Design a servo motor's rear end, 12,000 a year. Depths run rearward from its joint face, places across/up from the axis, on top across/back.

- Front housing, 81 mm square: bore 77, 6 deep; four M4 at ±36, ±22.5.
- Brake magnet, 58 across: back at 33, four M3 at ±12.75, ±22.1.
- Bearing 32 x 10: from 33, then a 0.5 shim.
- Resolver: collar 37 x 6 from 49, body to 65; three M3 clamps, circle 45.2, one above.
- Feedback board: at 76, three M3, circle 53, one below.
- Cover: at 84, spigot 66, M3 at 36.6/13, -17/34.5 and opposite.
- Lid: seat 44 up, M4 at ±21.7, 4.3 and 79.7 back.
- Connection board, 41 up: M3 at 0/35.3 and 12.5/44.5; earth M4, 43 up, at -10.5/73.
- Lead windows, 19 x 16, at -5/14.5 and 5/69.5.

Bearing load: 91 N radial, 90 N axial; brake: 2.2 N m. Spray must stay out.

Everything here hangs on one wall, so I start with that. It stands at 33 mm, 4.5 thick. The brake's back bolts flat against its front, the bearing sits in its hub, and the resolver sits in the same hub from behind. Six ribs tie the hub to the outer wall.

The shape has rooms from both ends, a box on top and many bosses, so at this volume I die-cast it in A380, with slides for the box and the foot. Only seats, faces, the spigot's groove and the holes are machined.

The spigot is 76.97 mm, 0.03 under its bore, with a 1.2 mm deep groove for a 1.5 mm O-ring, which is squeezed by about a fifth. At the rear, a 68.3 mm step takes the cover's O-ring.

Thick metal would shrink badly, so the foot has a pocket from below, the side flats have flutes, and two openings part the bearing wall from those flats. The outside narrows by 0.8 mm a side toward the rear, so that it leaves the die.

The part in CadQuery (millimetres):

```python
"""Rear housing. X runs across and Y up from the shaft's axis; Z runs rearward from the motor's front flange face, so the joint face is at Z = 149."""

import math
import cadquery as cq

FLANGE = 82
BODY = 81
RELIEF_EDGE, RELIEF_ROOT = 27, 27.5  # from the axis to a corner relief's wall
RELIEF_R = 4
EDGE_R = 2.5
SEAM_Z, EAR_Z, REAR_Z, END_Z = 149, 155, 233, 243
TIE_X, TIE_Y = 36, 22.5  # housing screws
REAR_HALF, CHANNEL_Y, CHANNEL_X, SLOPE_Y, REAR_TAPER = 26.3, 17.3, 32.8, 29.2, 0.8
SEAT_Y = 44  # top of the terminal box's seat
COVER_SCREWS = [(36.6, 13), (-17, 34.5), (-36.6, -13), (17, -34.5)]
LID_SCREW_X = 21.7
LID_SCREW_Z = (153.3, 228.7)
BOX_HALF, BOX_CORNER, BOX_FLOOR, BOX_VAULT = 21.6, 6.4, 32, 36  # the room in the box seat
WINDOW, WINDOWS = (19, 16, 4), [(-5, 163.5), (5, 218.5)]  # width, length, corner, and X, Z: for the power and the feedback leads
SCREW_PAD = (37.8, [(-17.5, 225.5)], 5.2)  # height, place, radius: keeps the top cover screw's hole out of the sealed box
FOOT_POCKET = (187.5, 46, 68)  # Z, width, length
FOOT_PINS = [(-19.5, -33.5, 5), (-12.5, -36, 3.2), (12.5, -36, 3.2), (21.8, -31.8, 3.6)]  # X, Y, diameter: cored holes in heavy corners
STOCK = 0.5  # on the machined faces of the castings
REAR_BEARING, REAR_BEARING_Z = (12, 32, 10), 182  # 6201, locates the shaft between brake and resolver, so that heat leaves their gaps alone
REAR_BEARING_END = REAR_BEARING_Z + REAR_BEARING[2]
SEAT_FIT = 0.01
NIP = 0.15  # the resolver stands this proud of its bosses, so that the clamps bear on the narrowest too
SPIGOT_D, SPIGOT_L, SPIGOT_PLAY = 77, 5.5, 0.03
GROOVE_DEPTH = 1.2
GROOVE_W = 2
GROOVE_Z = SEAM_Z - 2 - GROOVE_W
MOUTH_D = 66.2
COVER_SPIGOT_D = 66
COVER_GROOVE_DEPTH = 1.15  # shallower, as the moulded spigot strays more than a turned one
BRAKE_D = 58
BRAKE_CIRCLE = 51
BRAKE_FACE_Z = REAR_BEARING_Z  # the magnet's back is the rear bearing's cap
SHIM_T = 0.5  # DIN 988, picked in steps of 0.05
WALL_Z = 186.5  # rear face of the bearing wall
RESOLVER_D = 37
RESOLVER_Z = 198
RESOLVER_COLLAR = 6
CLEAT_Z = RESOLVER_Z + RESOLVER_COLLAR
CLEAT_CIRCLE = 45.2
BOARD_Y = 41
BOARD_SCREWS, BOARD_RESTS = [(0, 184.3), (12.5, 193.5)], [(-19.5, 188), (19.5, 175)]
EARTH_AT = (-10.5, 222)
EARTH_Y = 43
FEEDBACK_Z = 225
FEEDBACK_CIRCLE = 53
PITCH = {3: 0.5, 4: 0.7, 5: 0.8}
CLEARANCE = {3: 3.4, 4: 4.5}
LID_TAP = (4, 10, 12.5)
EARTH_TAP = (4, 8, 9.2)
SMALL_TAP = (3, 7.5, 9)


def station(z):
    return cq.Workplane("XY", origin=(0, 0, z))


def level(y):
    """A level workplane at height y, with the coordinates X and Z; its normal points down."""
    return cq.Workplane("XZ", origin=(0, y, 0))


def polar(radius, angle):
    return radius * math.cos(math.radians(angle)), radius * math.sin(math.radians(angle))


def slope(degrees):
    return math.tan(math.radians(degrees))


def both_sides(half):
    """An outline that is symmetric about X = 0, from its right half."""
    return [*half, *[(-x, *rest) for x, *rest in reversed(half)]]


def outline(corners):
    """A sketch through corners (x, y) or (x, y, radius)."""
    if sum(a[0] * b[1] - a[1] * b[0] for a, b in zip(corners, corners[1:] + corners[:1])) < 0:
        corners = corners[::-1]
    face = cq.Sketch().face(cq.Wire.makePolygon([cq.Vector(*c[:2]) for c in corners], close=True))
    for x, y, radius in (c for c in corners if len(c) == 3):
        face = face.reset().vertices(cq.selectors.NearestToPointSelector((x, y, 0))).fillet(radius)
    return face.reset()


def rounded(width, length, corner):
    return cq.Sketch().rect(width, length).vertices().fillet(corner).reset()


def turned(profile):
    """A body of revolution about Z through corners (radius, z) or (radius, z, fillet)."""
    return cq.Workplane("XZ").placeSketch(outline(profile)).revolve(360, (0, 0, 0), (0, 1, 0))


def ruled(start, first, end, last):
    """A ruled body between two sections, at z = start and z = end."""
    return (
        cq.Workplane()
        .placeSketch(first.moved(cq.Location((0, 0, start))), last.moved(cq.Location((0, 0, end))))
        .loft(ruled=True)
    )


def spots(points):
    """Locations at points (x, y) of a workplane."""
    return [cq.Location((x, y, 0)) for x, y in points]


def spokes(radius, count, start):
    """Locations round the axis, with their X pointing outward."""
    return [cq.Location((0, 0, 0), (0, 0, 1), start + 360 * k / count) * cq.Location((radius, 0, 0)) for k in range(count)]


def drafted(workplane, section, depth, taper, places=spots([(0, 0)])):
    """Bodies that narrow at taper degrees from a workplane on; section(more) sketches their outline, widened all round by more."""
    body = ruled(0, section(0), depth, section(-abs(depth) * slope(taper))).val()
    return cq.Workplane(obj=cq.Compound.makeCompound([body.moved(workplane.plane.location * place) for place in places]))


def circle_of(diameter, count, start):
    return [polar(diameter / 2, start + 360 * k / count) for k in range(count)]


TIE_SCREWS = both_sides([(TIE_X, -TIE_Y), (TIE_X, TIE_Y)])
LID_SCREWS = both_sides([(LID_SCREW_X, z) for z in LID_SCREW_Z])
BRAKE_SCREWS = both_sides([polar(BRAKE_CIRCLE / 2, angle) for angle in (-60, 60)])
CLEAT_SCREWS = circle_of(CLEAT_CIRCLE, 3, 90)
FEEDBACK_SCREWS = circle_of(FEEDBACK_CIRCLE, 3, 30)


def tapped(thread, depth, drilled):
    """A blind tapped hole from z = 0 down, ending in the drill's point."""
    core = (thread - PITCH[thread]) / 2
    return turned([(0, 0), (thread / 2, 0), (thread / 2, -depth), (core, -depth), (core, -drilled), (0, -drilled - core * slope(31))])


def core_pin(d, depth=9):
    return turned([(0, 0), (d / 2, 0), (d / 2 - depth * slope(3), -depth, 0.8), (0, -depth)])


def rear_section(inset, top):
    """The section behind the ears: side flats, screw channels, foot and box seat."""
    half, wall = BODY / 2 - inset, REAR_HALF - inset
    channel = [(half, CHANNEL_Y - inset, 1), (CHANNEL_X - inset, CHANNEL_Y - inset + 0.4, 2), (wall, SLOPE_Y, 8)]
    return outline(both_sides([(wall, -half, 2), *[(x, -y, r) for x, y, r in reversed(channel)], *channel, (wall, top)]))


def ear_section(inset, top):
    half, wall = BODY / 2 - inset, REAR_HALF - inset
    ear = [(half, RELIEF_EDGE - inset, EDGE_R), (wall, RELIEF_ROOT - inset, RELIEF_R)]
    return outline(both_sides([(wall, -half, 2), *[(x, -y, r) for x, y, r in reversed(ear)], *ear, (wall, top)]))


def rear_skin(stock=0):
    top = SEAT_Y + stock
    ears = ruled(SEAM_Z - stock, ear_section(-0.02 * (EAR_Z - SEAM_Z + stock), top), EAR_Z, ear_section(0, top))
    rear = ruled(EAR_Z, rear_section(0, top), REAR_Z + stock, rear_section(REAR_TAPER, top))
    return ears.union(rear)


def spigot_face():
    """The rear housing's centring spigot and its joint face, from the tip outward as (radius, z)."""
    spigot, tip = (SPIGOT_D - SPIGOT_PLAY) / 2, SEAM_Z - SPIGOT_L
    return [(spigot - 0.4, tip), (spigot, tip + 0.7), (spigot, SEAM_Z), (FLANGE * 0.7, SEAM_Z)]


def box_corners(more=0):
    """The terminal box's opening, which passes inside the four lid screws; more widens it all round."""
    front, rear = LID_SCREW_Z
    side, inner, reach = BOX_HALF + more, LID_SCREW_X - BOX_CORNER + more, BOX_CORNER - more
    return both_sides([(inner, front + 0.3 - more, 1 + more), (inner, front + reach, 4.8 - more), (side, front + reach, 1 + more),
                       (side, rear - reach, 1 + more), (inner, rear - reach, 4.8 - more), (inner, rear - 0.3 + more, 1 + more)])


def ring_piece(inner, outer, angle, offset):
    """A piece of a ring about the X axis; its sides run at this angle to X, offset outward from the centre."""
    near, far = [angle + math.degrees(math.asin(offset / radius)) for radius in (inner, outer)]
    piece = (
        cq.Workplane()
        .moveTo(*polar(inner, -near))
        .lineTo(*polar(outer, -far))
        .threePointArc((outer, 0), polar(outer, far))
        .lineTo(*polar(inner, near))
        .threePointArc((inner, 0), polar(inner, -near))
        .close()
    )
    return cq.Sketch().face(piece.val())


def wall_windows():
    """They part the bearing wall from the thick side flats."""

    def window(more):
        return ring_piece(22.8 - more, 33.1 + more, 40, more).vertices().fillet(2.5 + more).reset()

    return drafted(station(BRAKE_FACE_Z - 4), window, WALL_Z - BRAKE_FACE_Z + 6, 1.5, spokes(0, 2, 0))


def rear_room():
    """The brake's room, the bearing seat and the resolver's room, as cast."""
    seat, pilot, shoulder, top = REAR_BEARING[1] / 2 - STOCK, BRAKE_D / 2 - STOCK, REAR_BEARING_END + SHIM_T - STOCK, CLEAT_Z + STOCK
    start, recess = SEAM_Z - SPIGOT_L - STOCK, RESOLVER_D / 2 - STOCK
    room = turned([(0, start), (34, start), (33.1, BRAKE_FACE_Z - 2, 1.5), (pilot + 0.2, BRAKE_FACE_Z - 2), (pilot, BRAKE_FACE_Z - STOCK), (seat + 0.2, BRAKE_FACE_Z - STOCK),
                   (seat - 0.3, shoulder), (12.6, shoulder), (12.3, RESOLVER_Z + STOCK), (recess - 0.2, RESOLVER_Z + STOCK), (recess + 0.2, top), (21, top),
                   (21.7, WALL_Z, 0.8), (32.2, WALL_Z, 1.5), (MOUTH_D / 2 - 0.25, REAR_Z + STOCK), (0, REAR_Z + STOCK)])

    def flute(more):
        return ring_piece(MOUTH_D / 2 - 4 - more, MOUTH_D / 2 + 0.8 + more, 0, 15 + more)

    def boss(more):
        return cq.Sketch().circle(3.6 + more)

    def post(more):
        return cq.Sketch().slot(6, 6 + 2 * more)

    def rib(more):
        return cq.Sketch().rect(14 + 2 * more, 2.6 + 2 * more)

    # flutes that thin the side flats
    room = room.union(drafted(station(REAR_Z + STOCK), flute, WALL_Z - REAR_Z, 1, spokes(0, 2, 0)))
    # bosses for the resolver's clamps
    room = room.cut(drafted(station(CLEAT_Z - NIP), boss, WALL_Z - 1 - CLEAT_Z, -2, spots(CLEAT_SCREWS)))
    # posts for the feedback board
    room = room.cut(drafted(station(FEEDBACK_Z + STOCK), post, WALL_Z - 1 - FEEDBACK_Z - STOCK, -1, spokes(FEEDBACK_CIRCLE / 2 + 3, 3, 30)))
    # ribs from the hub to the wall
    room = room.cut(drafted(station(RESOLVER_Z + 2), rib, WALL_Z - 3 - RESOLVER_Z, -2, spokes(27, 6, 30)))
    return room.union(wall_windows())


def box_room():
    """What the top slide leaves open: the box seat with its bosses, and the two windows for the leads."""
    room = drafted(level(SEAT_Y + STOCK), lambda more: outline(box_corners(more)), SEAT_Y + STOCK - BOX_FLOOR, 2.5)
    room = room.cut(station(SEAM_Z).circle(BOX_VAULT).extrude(REAR_Z - SEAM_Z))
    for y, places, radius in ((BOARD_Y + STOCK, BOARD_SCREWS, 3.2), (BOARD_Y, BOARD_RESTS, 2.6), (EARTH_Y + STOCK, [EARTH_AT], 4.2), SCREW_PAD):
        room = room.cut(drafted(level(y), lambda more: cq.Sketch().circle(radius + more), y + 1 - BOX_FLOOR, -3, spots(places)))
    width, length, corner = WINDOW
    room = room.union(drafted(level(BOX_VAULT + 1), lambda more: rounded(width + 2 * more, length + 2 * more, corner + more), 12, 3, spots(WINDOWS)))
    # cored leads for the lid's screws
    return room.union(drafted(level(SEAT_Y + STOCK), lambda more: cq.Sketch().circle(1.55 + more), 9.5, 2, spots(LID_SCREWS)))


def foot_room():
    """A pocket that cores out the foot from below."""
    z, width, length = FOOT_POCKET
    pocket = drafted(level(-FLANGE / 2), lambda more: rounded(width + 2 * more, length + 2 * more, 2.5 + more), -11, 3, spots([(0, z)]))
    return pocket.cut(station(SEAM_Z).circle(BOX_VAULT + 1).extrude(REAR_Z - SEAM_Z))


def rear_casting():
    spigot, start = SPIGOT_D / 2 + STOCK, SEAM_Z - SPIGOT_L - STOCK
    casting = (
        rear_skin(STOCK)
        .union(turned([(0, start), (spigot - 0.2, start), (spigot, SEAM_Z), (0, SEAM_Z)]))
        .cut(rear_room())
        .cut(box_room())
        .cut(foot_room())
    )
    for x, y, d in FOOT_PINS:
        casting = casting.cut(core_pin(d).translate((x, y, REAR_Z + STOCK)))
    return casting


def brake_bore():
    """The brake's pilot and the rear bearing's seat, from the seam inward."""
    pilot, seat, shoulder = BRAKE_D / 2 + 0.03, (REAR_BEARING[1] + SEAT_FIT) / 2, REAR_BEARING_END + SHIM_T
    return [(pilot + 0.8, BRAKE_FACE_Z - 2.3), (pilot, BRAKE_FACE_Z - 1.5), (pilot, BRAKE_FACE_Z), (seat + 0.4, BRAKE_FACE_Z), (seat, BRAKE_FACE_Z + 0.8),
            (seat, shoulder), (13, shoulder), (13, RESOLVER_Z + 1)]


def resolver_bore():
    """The cover's O-ring step and the resolver's seat, from the rear face inward."""
    step, mouth, seat = COVER_SPIGOT_D / 2 + COVER_GROOVE_DEPTH, MOUTH_D / 2, RESOLVER_D / 2 + 0.015
    rim = [(step + 0.2, REAR_Z), (step, REAR_Z - 0.4), (step, REAR_Z - GROOVE_W), (mouth, REAR_Z - GROOVE_W), (mouth, FEEDBACK_Z), (22.5, FEEDBACK_Z)]
    hub = [(22.5, CLEAT_Z - NIP), (seat + 0.4, CLEAT_Z - NIP), (seat, CLEAT_Z - 0.5), (seat, RESOLVER_Z), (12, RESOLVER_Z)]
    return rim, hub


def tube(bore, outside, start, end):
    return turned([(bore / 2, start), (outside / 2, start), (outside / 2, end), (bore / 2, end)])


rim, hub = resolver_bore()
tip = SEAM_Z - SPIGOT_L
small = tapped(*SMALL_TAP)
housing = (
    rear_casting()
    .cut(turned([(0, tip - 1), (0, RESOLVER_Z + 1), *reversed(brake_bore()), (BRAKE_D / 2, tip), *spigot_face(), (FLANGE, tip - 1)]))
    .cut(turned([(0, REAR_Z + 1), (FLANGE, REAR_Z + 1), (FLANGE, REAR_Z), *rim, *hub, (0, RESOLVER_Z)]))
    .cut(tube(SPIGOT_D - 2 * GROOVE_DEPTH, SPIGOT_D + 2, GROOVE_Z, GROOVE_Z + GROOVE_W))
    .cut(level(SEAT_Y).rect(FLANGE, 2 * END_Z).extrude(-1))  # the lid's seat
)
for y, places, diameter in ((BOARD_Y + 1, BOARD_SCREWS, 10), (EARTH_Y + 1, [EARTH_AT], 10)):  # spot faces
    housing = housing.cut(level(y).pushPoints(places).circle(diameter / 2).extrude(1))
for start, end, places, thread in ((SEAM_Z, EAR_Z, TIE_SCREWS, 4), (BRAKE_FACE_Z, WALL_Z, BRAKE_SCREWS, 3)):
    housing = housing.cut(station(start).pushPoints(places).circle(CLEARANCE[thread] / 2).extrude(end - start))
for z, places in ((REAR_Z, COVER_SCREWS), (CLEAT_Z - NIP, CLEAT_SCREWS), (FEEDBACK_Z, FEEDBACK_SCREWS)):
    for x, y in places:
        housing = housing.cut(small.translate((x, y, z)))
for y, places, hole in ((SEAT_Y, LID_SCREWS, tapped(*LID_TAP)), (BOARD_Y, BOARD_SCREWS, small), (EARTH_Y, [EARTH_AT], tapped(*EARTH_TAP))):
    upright = hole.rotate((0, 0, 0), (1, 0, 0), -90)  # turns a screw's head up
    for x, z in places:
        housing = housing.cut(upright.translate((x, y, z)))

result = housing
```
